In each joint of our leg frame, two 7200 angular contact bearings (10 × 30 × 9 mm) sit back to back in one bore of 29.98 mm. I need the piece that keeps their outer rings apart. Between the inner rings goes a ring of 15 mm outside diameter and nominally 2.5 mm length, which we grind to suit each pair of bearings, so that the pair has no end play; yours is 2.5 mm long and stays so.

Everything that turns stays within 17 mm diameter. The second bearing is pressed in up to your piece, and a screwed cap then clamps the stack with up to 5 kN. The joint swings back and forth, never fast, and is sealed. Twelve a year.

Parallel faces and the difference in length between the two rings decide whether the bearings run without play, so this is a turned ring with ground faces, 2.5 mm long. The inner one is nominally the same, and is ground to what the pair needs with this ring; grinding both to one length would bring the play back.

The outside is 29.9 mm, which drops into the 29.98 mm bore without a press and still stays centred. The bore is 25 mm, 4 mm clear of the turning parts all round, so that the ring touches outer rings only. That leaves a face of 211 mm². The bearings' corners are rounded by 0.6 to 1 mm, so at worst they touch it only out to 28 mm: 125 mm², on which 5 kN makes 40 MPa.

Aluminium would carry that stress, but I want a face that keeps its ground length when a hard bearing ring is pressed against it. So it is 42CrMo4, blackened lightly against rust. There are no chamfers or grooves, which leaves all the contact that the bearings' rounded corners allow.

The part in build123d (millimetres):

```python
"""Outer spacer. Between the outer rings: the second bearing is pressed up to it."""

from build123d import *

BEARING_D = 30
SPACER_L = 2.5
OUTER_SPACER_D, OUTER_SPACER_BORE = BEARING_D - 0.1, 25


def turned(profile, roots=(), radius=0):
    """A solid of revolution about z from (diameter, z) corners; those among roots are rounded."""
    with BuildPart() as part:
        with BuildSketch(Plane.XZ):
            section = Polygon(*[(d / 2, z) for d, z in profile], align=None)
            if roots:
                fillet([section.vertices().sort_by_distance((d / 2, z, 0))[0] for d, z in roots], radius)
        revolve(axis=Axis.Z)
    return part.part


def ring(d, bore, length, edge=0):
    if not edge:
        return turned([(bore, 0), (d, 0), (d, length), (bore, length)])
    return turned([(bore, 0), (d - 2 * edge, 0), (d, edge), (d, length - edge), (d - 2 * edge, length), (bore, length)])


result = ring(OUTER_SPACER_D, OUTER_SPACER_BORE, SPACER_L)
```
